We need the stem by which a small panel gripper hangs in its clamp. The clamp is a one-inch (25.4 mm) split type and must grip at least 45 mm of full round.

Take the flat rear face of the gripper's 36 mm barrel as datum. From it stands a square spigot, 25.5 across with 2.5 corner radii, 4.5 high. In the spigot's end are four M3 threads, 5.8 deep, on a 29 mm circle at 45 degrees to the square's sides.

The jaws pull with 59 N in any direction, 115 mm ahead of the datum. The whole gripper is held to 0.8 kg, so keep this piece light; it may reach 100 mm behind the datum. The fitter must be able to tighten it with a straight key. Yearly need: 1,200.

Bending is mild: 59 N on 125 mm is 7.4 N m where the stem begins. Even a 21.4 mm circle inside the reliefs sees only about 8 MPa. So mass decides, and 6061-T6 at about 110 g beats steel at about 330 g. I turn it from bar and mill it.

The foot is 36 across and 9.5 thick. Its socket has 0.06 play and is 4.4 deep, 0.1 less than the spigot, so the screws pull it onto the spigot's end and the seam stays open. That leaves 5.1 under each head, and an M3 x 10 reaches 4.9 into its thread.

The screw heads would overlap a full 25.4 stem. Four flats, 10.7 from the axis and 10 long, let each screw in from the side, and 14 degree ramps run them out. A 2.5 hexagon blade passes the round stem by 0.36. Behind the ramps 52 mm stays fully round.

CAD program (CadQuery, mm):

```python
"""Shank."""

import math
import cadquery as cq

EDGE = 0.4  # broken edges
M3 = (3, 0.5, 2.5, 3.4)
BARREL_D = 36
SPIGOT, SPIGOT_R, SPIGOT_L = 25.5, 2.5, 4.5  # a square that centres and clocks the shank, and brings the threads up to short screws
MOUNT_R = 14.5
SHANK_D, SHANK_L, SHANK_END = 25.4, 71, 0.8
FLANGE_T = 9.5
FLAT_AT, FLAT_L, RAMP_ANGLE = 10.7, 10, 14  # four reliefs, each long enough to take a whole screw from the side
SPIGOT_PLAY, SEAM = 0.06, 0.1  # the screws draw the socket's floor onto the spigot, and the seam stays open
SOCKET_DEPTH = SPIGOT_L - SEAM


def spigot_outline(play=0.0):
    """The body's spigot, or with play the shank's socket."""
    return cq.Sketch().rect(SPIGOT + play, SPIGOT + play).vertices().fillet(SPIGOT_R + play / 2)


def shank_profile():
    """From the foot's face at x = 0 to the free end, as (x, diameter)."""
    end = -FLANGE_T - SHANK_L
    return [(0, BARREL_D - 2 * EDGE), (-EDGE, BARREL_D), (EDGE - FLANGE_T, BARREL_D), (-FLANGE_T, BARREL_D - 2 * EDGE),
            (-FLANGE_T, SHANK_D), (end + SHANK_END, SHANK_D), (end, SHANK_D - 2 * SHANK_END)]


flat_end, rise = -FLANGE_T - FLAT_L, SHANK_D / 2 + 1 - FLAT_AT

shank = (
    cq.Workplane("XZ")
    .polyline([(0, 0), *[(x, d / 2) for x, d in shank_profile()], (-FLANGE_T - SHANK_L, 0)])
    .close()
    .revolve(360, (0, 0, 0), (1, 0, 0))
)

relief = (
    cq.Workplane("XZ")
    .polyline([
        (-FLANGE_T, FLAT_AT),
        (-FLANGE_T, FLAT_AT + rise),
        (flat_end - rise / math.tan(math.radians(RAMP_ANGLE)), FLAT_AT + rise),
        (flat_end, FLAT_AT),
    ])
    .close()
    .extrude(SHANK_D / 2, both=True)
)
for angle in range(45, 360, 90):
    shank = shank.cut(relief.rotate((0, 0, 0), (1, 0, 0), angle))

socket = cq.Workplane("YZ").placeSketch(spigot_outline(SPIGOT_PLAY)).extrude(-SOCKET_DEPTH)
mount_holes = cq.Workplane("YZ").polarArray(MOUNT_R, 45, 360, 4).circle(M3[3] / 2).extrude(-FLANGE_T)

result = shank.cut(socket).cut(mount_holes)
```
